- Ties a control cabinet to two upright steel angles behind a manipulator's column. One part runs along the top of the cabinet's back, one along the bottom.
- Datum: the middle of the cabinet's back, which is 500 mm wide and 700 mm high.
- Cabinet: four M8 threads, 12 mm deep, at 212 mm to each side and 312 mm up and down.
- Uprights: 40 x 40 x 5 mm angles, 670 mm long, their outer edges 114 mm to each side. They stand on the far side of the part from the cabinet.
- Load: a cabinet of about 35 kg, its centre 150 mm from its back, moved gently up and down.
- The part mustn't show beyond the cabinet's outline. The cabinet must come off.
- 80 a year.

The cabinet's threads lie 98 mm outside the uprights, so something must reach across. A flat bar does it with one saw cut and two holes.

The cabinet's weight tips it with 35 x 9.81 x 0.15 = 52 N m. Over 624 mm between the rows, that pulls each upper screw with about 41 N, or 4 N m where the bar leaves the upright. A section of 50 x 6 mm has 300 mm3, so the stress is 13 MPa, with plenty in hand for jolts. S235 is enough, and welds to the angles.

At 6 mm thick, an M8 x 16 screw still gets 10 mm of the cabinet's 12 mm thread. The bar is 500 mm long, as wide as the cabinet. Its 9 mm holes are 424 mm apart and lie 10 mm off the bar's middle, toward the cabinet's centre. The bar's outer edge then stops 3 mm inside the cabinet's.

CAD program (CadQuery, mm):

```python
"""Frame cross bar, drawn as the upper one: the origin lies on the cabinet's back, 322 mm above its middle; y points up and z away from the cabinet.
The lower bar is the same part, turned half round."""

import cadquery as cq


def grid(xs, ys):
    return [(x, y) for x in xs for y in ys]


def both(half, about=0):
    return (about - half, about + half)


CLEAR = {3: 3.2, 4: 4.5, 5: 5.5, 6: 6.6, 8: 9, 10: 11, 12: 13.5, 16: 17.5, 20: 22}
CABINET_W = 500
PILLARS = grid(both(212), both(312))
CROSS_W, CROSS_T, CROSS_UP = 50, 6, 322


def make_frame_cross_bar():
    return (
        cq.Workplane("XY")
        .rect(CABINET_W, CROSS_W)
        .pushPoints([(0, 0)])
        .rect(CABINET_W, CROSS_W)
        .extrude(CROSS_T)
        if False
        else cq.Workplane("XY")
        .box(CABINET_W, CROSS_W, CROSS_T, centered=(True, True, False))
        .pushPoints([(x, z - CROSS_UP) for x, z in PILLARS if z > 0])
        .circle(CLEAR[8] / 2)
        .cutThruAll()
    )


result = make_frame_cross_bar()
```
